- Holds motor and power board inside a soup maker's lid, and shields its plastic underside from fire. z=0: top of the three fixing bosses.
- Bosses: 2.9 screws, radius 28.5, at 30°, 150° and 270°.
- Motor: 45x75, 0.5 kg, M4 holes at x=±16; 17 mm nose, 6.9 long, must end at z=-4.4. Stall torque 0.5 N·m.
- Room: radius 35.9 at z=0, widening to 37.6 at z=73; above that, radius 64.5. A probe's end stands up to z=83 at x=-58.
- Power board: 123 mm round, cut off straight at x=-44, with an 18 mm hole in the middle; leads pass up at both. 2.2 screws at (50, ±29) and (-36, ±44), solder tails below.
- Plugs on the leads of the probe (8.2 across) and of a thermistor below (0, 19.5) must pass up through.
- Soup at 100 °C behind the outer wall; air at 70 °C.
- 150,000 a year.

Fire, heat and the motor's weight settle the material: flame-retardant PBT with 30% glass, injection moulded.

The shape is a cup for the motor with a tray on top for the board. The cup's 1.6 mm wall stands about 2 mm inside the outer wall, so there is an air gap between soup and motor. Its floor is 2.5 mm thick, which sets the nose at its height.

Stall torque puts 0.5 / (3 x 0.0285) = 5.8 N on each fixing screw.

The tray starts at z=84.5, 1.5 mm above the probe's end, and its rim rises past the board. Four bosses hold the board 5.9 mm clear of the tray for its solder tails. Two 10 mm holes, one beside the motor and one near the probe, pass the finished plugs, so no plug has to be crimped on inside the lid.

The part in CadQuery (millimetres):

```python
"""Motor mount. It carries motor and power board, and lines the lower cover: a flame barrier, and a second wall against the soup's heat.
The top of the fixing bosses, z=0 in the brief, is at z=138.5 here."""

from math import cos, radians, sin, tan
import cadquery as cq

DRAFT = 0.55  # bosses and their pilot holes
CLEAR = 3.2
SMALL_PILOT = 1.8
SMALL_BOSS_D = 5
MOTOR_Z = 141
MOTOR_HOLES = [(-16, 0), (16, 0)]
NOSE_D = 17
MOUNT_T, MOUNT_WALL, MOUNT_R, MOUNT_PITCH_R, MOUNT_ANGLES = 2.5, 1.6, 34, 28.5, (30, 150, 270)
MOUNT_Z = MOTOR_Z - MOUNT_T
TRAY_Z, TRAY_R, TRAY_TOP, SENSOR_WAY, PROBE_WAY, WAY_D = 223, 64.2, 240, (0, 27), (-48.5, 0), 10  # the mount's tray, and holes that pass the leads' JST PH plugs
POWER_Z = 230.5
POWER_SCREWS = [(50, 29), (50, -29), (-36, 44), (-36, -44)]


def polar(r, angles):
    return [(r * cos(radians(a)), r * sin(radians(a))) for a in angles]


def profile(*corners):
    """A polygon; a corner's third number rounds it."""
    points = [c[:2] for c in corners]
    face = cq.Sketch().polygon([*points, points[0]])
    for x, y, *radius in corners:
        if radius:
            face.reset().vertices(cq.selectors.NearestToPointSelector((x, y, 0))).fillet(radius[0])
    return face.reset()


def spun(*corners):
    """An (r, z) profile revolved about z."""
    return cq.Workplane("XZ").placeSketch(profile(*corners)).revolve(360, (0, 0, 0), (0, 1, 0))


def peg(d, tip, root, draft=0):
    """A round on z, d across at its tip and widening by the draft toward its root."""
    return spun((0, tip), (d / 2, tip), (d / 2 + abs(root - tip) * tan(radians(draft)), root), (0, root))


def pilot(d, mouth, floor):
    """A cored hole, d across at its mouth."""
    return peg(d - 2 * abs(floor - mouth) * tan(radians(DRAFT)), floor, mouth, DRAFT)


def mount_form(inset):
    """Cup and tray of the motor mount as a solid, or the room inside them."""
    floor, tray = MOUNT_Z + inset * MOUNT_T / MOUNT_WALL, TRAY_Z + inset
    return spun((0, floor), (MOUNT_R - inset, floor, 2.4 - inset), (MOUNT_R + 1.6 - inset, tray, 2 + inset), (TRAY_R - 0.3 - inset, tray, 2.6 - inset), (TRAY_R - inset, TRAY_TOP), (0, TRAY_TOP))


tray = TRAY_Z + MOUNT_WALL
mount = mount_form(0).cut(mount_form(MOUNT_WALL))
for places, d in (([(0, 0)], NOSE_D + 0.2), (MOTOR_HOLES, 4.5), (polar(MOUNT_PITCH_R, MOUNT_ANGLES), CLEAR + 0.6), ([SENSOR_WAY, PROBE_WAY], WAY_D)):
    mount = mount.cut(cq.Workplane("XY").pushPoints(places).circle(d / 2).extrude(TRAY_TOP))
for x, y in POWER_SCREWS:
    mount = mount.union(peg(SMALL_BOSS_D, POWER_Z, tray, DRAFT).translate((x, y, 0)))
    mount = mount.cut(pilot(SMALL_PILOT + 0.05, POWER_Z, tray).translate((x, y, 0)))

result = mount
```
